This is the cover for the back of a prosthetic palm. It hides four 4 mm openings over the cord channels and one 7 mm powder hole, and it is what people see.

Coordinates are from the wrist's axis: x toward the thumb, z toward the fingers. The openings lie near (-30, 52), (-11, 61), (5, 62) and (22, 62), the powder hole at (-23, 59). The palm's back is a smooth crowned surface, 27.8 mm behind the axis at z 50 and 21 mm at z 101, and falls away to both sides. The palm itself is cut away for the fingers from about z 70 at the little finger, and 81, 87 and 89 at the next three; beyond that the figures only carry its curve on. It has a 4.2 mm round hole at (-18.5, 50) and a 4.2 x 5 mm slot at (13, 62) that points at the hole. The hole is about 3 mm deep; the slot goes through the 2 mm wall.

Stay on the finger side of a neighbouring cover whose edge runs through (-1, 42), (14, 46) and (31, 55). The open fingers' backs come to 19.6 mm behind the axis; as the index and middle fingers bend, the rear corners of their backs swing out to 20.2 mm. It sees only knocks and sweat. One per hand, 40 hands a year.

The plate has to lie close on a doubly curved surface, so it is printed in PETG to that shape, face up in fine layers, with supports on the hidden side. Its face stands 1.8 mm off the palm, of which 0.15 mm is left for the glue that holds it.

Two 4 mm pegs only place it. The one toward the little finger fits the round hole. The other runs in the slot, which allows for a difference in the 33.7 mm pitch between two separately made pieces; two round holes could bind.

The outline is one closed curve around all five openings, clear of the neighbouring cover, and it runs out over the knuckles, where up to 12 mm of it hangs free of the palm. The outer rim is rounded 0.8 mm. The plate is cut off 19.2 mm behind the wrist's axis, so it doesn't run out to a feather edge where the palm turns down at its sides.

The model, in CadQuery:

```python
"""Back plate."""

import math
import cadquery as cq

PALM_ROWS = [
    (-14, -36, 37, -26, -2, 24), (-9, -36, 37, -26, -2, 24), (8, -35.7, 37.3, -29, -2, 26.5), (14, -34.7, 43, -29.6, -3, 26.7),
    (20, -34.5, 52, -30, -4, 25.7), (28, -36, 55, -30, -5, 23.8), (38, -38.5, 51.8, -29.3, -6, 21.3),
    (50, -40.5, 46.5, -27.8, -7, 18.4), (64, -42, 44.2, -25.6, -8, 15), (82, -41.5, 45, -23, -10, 10.3), (91, -40, 43.5, -22, -11, 4.5), (101, -36, 37, -21, -11, -1),
]
PALM_FULL = 3.6
PALM_FRONT_FULL = 4.3
PLATE_T = 1.8
PLATE_EDGE = 0.8
BACK_PLATE = [
    (21.5, 53.8), (11, 50.8), (-0.5, 49.7), (-9.5, 46.6), (-16.4, 40), (-22.2, 32), (-27, 29.4), (-31, 32),
    (-34.2, 44), (-36.6, 57), (-38, 65), (-38.2, 69.5), (-35.3, 75), (-32, 81.3), (-27.5, 82.5), (-22.5, 83.3),
    (-18, 86.5), (-14.3, 90), (-7.5, 89.7), (-1, 90.8), (5, 94), (12, 93.3), (19.5, 94), (24.3, 96.2),
    (27.8, 97.5), (31, 96), (34.6, 93), (39.5, 90.4), (42, 85.3), (41.2, 75), (37.8, 67), (31, 59.8),
]
PLATE_PEG_D, PLATE_GLUE, PLATE_RIM_Y = 4, 0.15, -19.2
PEG_REACH = 10
BACK_PEGS = [(-18.5, -24.8, 50), (13, -23.3, 62)]
FAR = 80


def sin(angle):
    return math.sin(math.radians(angle))


def cos(angle):
    return math.cos(math.radians(angle))


def bow(z, x0, x1, mid, y, full):
    """Half a superellipse at height z, from (x1, mid) over y to (x0, mid)."""
    points = []
    for angle in range(0, 181, 15):
        r = (abs(cos(angle)) ** full + abs(sin(angle)) ** full) ** (-1 / full)
        points.append(cq.Vector((x0 + x1) / 2 + (x1 - x0) / 2 * r * cos(angle), mid + (y - mid) * r * sin(angle), z))
    way = cq.Vector(0, (y - mid) * math.radians(15), 0)
    return cq.Edge.makeSpline(points, tangents=[way, way * -1], parameters=list(range(len(points))), scale=False)


def section(z, x0, x1, back, mid, front, full, front_full=None):
    return cq.Wire.assembleEdges([bow(z, x0, x1, mid, back, full), bow(z, x0, x1, mid, front, front_full or full)])


def even(rows, count=20):
    """Rows at even steps, on curves through the given ones that never overshoot them."""
    steps = [math.hypot(b[0] - a[0], max(abs(v - u) for u, v in zip(a[1:], b[1:]))) for a, b in zip(rows, rows[1:])]
    rates = [[(v - u) / h for u, v in zip(a, b)] for a, b, h in zip(rows, rows[1:], steps)]
    slopes = [rates[0], *([2 * p * q / (p + q) if p * q > 0 else 0 for p, q in zip(a, b)] for a, b in zip(rates, rates[1:])), rates[-1]]
    out = []
    for i in range(count):
        s, k = i * sum(steps) / (count - 1), 0
        while k < len(steps) - 1 and s > steps[k]:
            s, k = s - steps[k], k + 1
        t, h = s / steps[k], steps[k]
        out.append([(1 + 2 * t) * (1 - t) ** 2 * a + t * (1 - t) ** 2 * h * p + t * t * (3 - 2 * t) * b + t * t * (t - 1) * h * q for a, b, p, q in zip(rows[k], rows[k + 1], slopes[k], slopes[k + 1])])
    return out


def palm_body(wall=0):
    rows = [(z, x0 + wall, x1 - wall, back + wall, mid, front - wall) for z, x0, x1, back, mid, front in PALM_ROWS]
    return cq.Workplane(obj=cq.Solid.makeLoft([section(*row, PALM_FULL, PALM_FRONT_FULL) for row in even(rows)]))


def pegs(feet):
    return (
        cq.Workplane("XZ")
        .pushPoints([(x, z, -y) for x, y, z in feet])
        .cylinder(PEG_REACH, PLATE_PEG_D / 2, centered=(True, True, False))
    )


corners = BACK_PLATE
feet = BACK_PEGS

plate = (
    cq.Workplane("XZ", origin=(0, -12, 0))
    .spline(corners, periodic=True, makeWire=True)
    .extrude(FAR)
    .intersect(palm_body(-PLATE_T / 2).translate((0, -PLATE_T / 2, 0)))
)
plate = plate.faces("<Y").edges().fillet(PLATE_EDGE)
plate = plate.cut(palm_body(-PLATE_GLUE).cut(pegs(feet)))

# no feather edge at the palm's sides
behind_rim = cq.Workplane("XZ", origin=(0, PLATE_RIM_Y, 0)).rect(4 * FAR, 4 * FAR).extrude(FAR)
result = plate.intersect(behind_rim)
```
